Background: a slat curtain closes a bench cabinet and is worked by one hand on this bar, which forms its leading edge.

Requirements:
- The cabinet's side walls are 440 mm apart. A plastic end piece, 32 mm long, sits between each wall and the bar.
- Each end piece has a tongue, 16 mm long, 25.7 mm wide and 13 mm deep, which supports the bar. The tongue's rear face lies 3 mm behind the middle line of the curtain's track.
- Each tongue takes a 2.9 mm tapping screw from the rear, 8 mm from the bar's end and 4 mm off the tongue's centre line, toward the curtain.
- Nothing may stand more than 10.6 mm out from the track's middle line.
- The hand pulls with up to 50 N along the track, anywhere on the bar.
- 20 a year.

Fingers should push on the line of the track, because a grip standing out from it would tip the bar and jam it. A channel that opens toward the hand does this, and it is a stock section: 30 × 15 mm with 2 mm walls, in 6063, sawn and anodised.

Its web lies behind the tongues, so the bar reaches from 5 mm behind the track's line to 10 mm in front. The line passes through the 13 mm deep hollow where the fingers are. Inside it is 26 mm wide and takes the 25.7 mm tongues. The length is 375 mm, which with both end pieces makes 439 mm between the walls.

With 50 N at the middle the moment is 50 × 375 / 4 = 4,700 N mm. The section modulus in that direction is about 980 mm³, so the stress is 5 MPa. The only machining is two 3.2 mm holes, 179.5 mm from the middle.

CAD program (CadQuery, mm):

```python
"""Handle bar. A channel that opens toward the hand; its back lies on z = 0."""

import cadquery as cq

HANDLE_W, HANDLE_H, HANDLE_OUT, HANDLE_WALL = 375, 30, 15, 2  # stock channel; the fingers work inside it, on the line of the track
HANDLE_AT = 4
TONGUE_L = 16
HANDLE_SCREW_AT = ((HANDLE_W - TONGUE_L) / 2, 15)
HANDLE_SCREW_HOLE = 3.2

channel = (
    cq.Workplane("XY")
    .box(HANDLE_W, HANDLE_H, HANDLE_OUT, centered=(True, True, False))
    .cut(
        cq.Workplane("XY", origin=(0, 0, HANDLE_WALL))
        .box(HANDLE_W, HANDLE_H - 2 * HANDLE_WALL, HANDLE_OUT - HANDLE_WALL, centered=(True, True, False))
    )
)

result = (
    channel
    .pushPoints([(side * HANDLE_SCREW_AT[0], HANDLE_SCREW_AT[1] - HANDLE_AT - HANDLE_H / 2) for side in (-1, 1)])
    .circle(HANDLE_SCREW_HOLE / 2)
    .cutBlind(HANDLE_OUT)
)
```
